A corrugated cable hose, 46 mm outside, crosses the top of a robot's elbow and must be held at the outer end of a flat steel bracket. Design the lower half of the clamp. A separate upper half closes over it at the level of the hose's centre.

Take the bracket's top as datum. The hose runs level, 45 mm above it and square to the bracket's length. The bracket ends 56 mm outside the hose's centreline. It has M6 threads 32 mm to each side of that line, and the screws come down through the upper half. The hose must neither slide nor chafe where it leaves the clamp. When the arm swings, allow 100 N of pull in any direction. One per robot, 40 a year.

The clamp has to grip a soft hose without cutting it, at a height that the bracket dictates. PA12 is smooth and tough enough, and sintering it needs no mould for 40 pieces.

The block is 96 mm wide, 30 mm thick and 45 mm high, so its upper face lies in the hose's centre plane. It ends flush with the bracket, 56 mm outside the hose, and 40 mm inside it. The half bore is 45 mm for a 46 mm hose: closing the clamp squeezes the hose by 0.5 mm all round, and this friction keeps it from sliding.

A stepped collar round the bore lengthens it from 30 to 40 mm, which spreads the pressure where the hose bends away. Both mouths of the bore are rounded by 3 mm, because on square edges the hose would chafe as the arm swings: the collar's wall of 6.5 mm has room for it, and 34 mm of full grip remain. The upper half's designer is asked for the same 3 mm, or the hose would still chafe there. Two 6.6 mm holes pass the M6 screws straight down into the bracket. Between hole and bore 6.2 mm of plastic remain at the split.

The model, in FreeCAD:

```python
"""Outer holder, lower half. The bracket's top lies at z = 120 and its outer end looks to -X; the hose runs along Y, at x = -200 and z = 165."""

import FreeCAD as App
import Part
from FreeCAD import Vector

CLEARANCE = {3: 3.4, 4: 4.5, 5: 5.5, 6: 6.6, 8: 9, 10: 11, 12: 13.5, 16: 17.5, 20: 22}  # ISO 273 medium
HOSE_GRIP = 45
ELBOW_PAD_Z = 106
SPACER_T, HOSE_BRACKET_T, HOLDER_T, HOLDER_TOP, HOLDER_SCREW_X = 8, 6, 30, 42, 32
HOLDER_Z = ELBOW_PAD_Z + SPACER_T + HOSE_BRACKET_T

x, z, left, right = -200, 165, -256, -160  # x and height of the hose, left, right


def block(x0, x1, y0, y1, z0, z1):
    return Part.makeBox(x1 - x0, y1 - y0, z1 - z0, Vector(x0, y0, z0))


def rod(d, start, end):
    """A cylinder about the hose's axis, with its seam at the top, clear of the lower half."""
    cylinder = Part.makeCylinder(d / 2, end - start, Vector(x, start, z), Vector(0, 1, 0))
    return cylinder.rotated(Vector(x, 0, z), Vector(0, 1, 0), -90)


half = block(left, right, -HOLDER_T / 2, HOLDER_T / 2, HOLDER_Z, z + HOLDER_TOP)
half = half.fuse(rod(72, -18, 18)).fuse(rod(58, -20, 20)).removeSplitter()
half = half.cut(rod(HOSE_GRIP, -HOLDER_T, HOLDER_T))

mouths = [e for e in half.Edges if isinstance(e.Curve, Part.Circle) and abs(e.Curve.Radius - HOSE_GRIP / 2) < 0.1]
half = half.makeFillet(3, mouths)  # round mouths, so that the hose doesn't chafe

half = half.common(block(left, right, -HOLDER_T, HOLDER_T, HOLDER_Z, z))

for side in (-1, 1):
    spot = Vector(x + side * HOLDER_SCREW_X, 0, HOLDER_Z - 1)
    half = half.cut(Part.makeCylinder(CLEARANCE[6] / 2, z - HOLDER_Z + 2, spot))

result = half.removeSplitter()
Part.show(result)
```
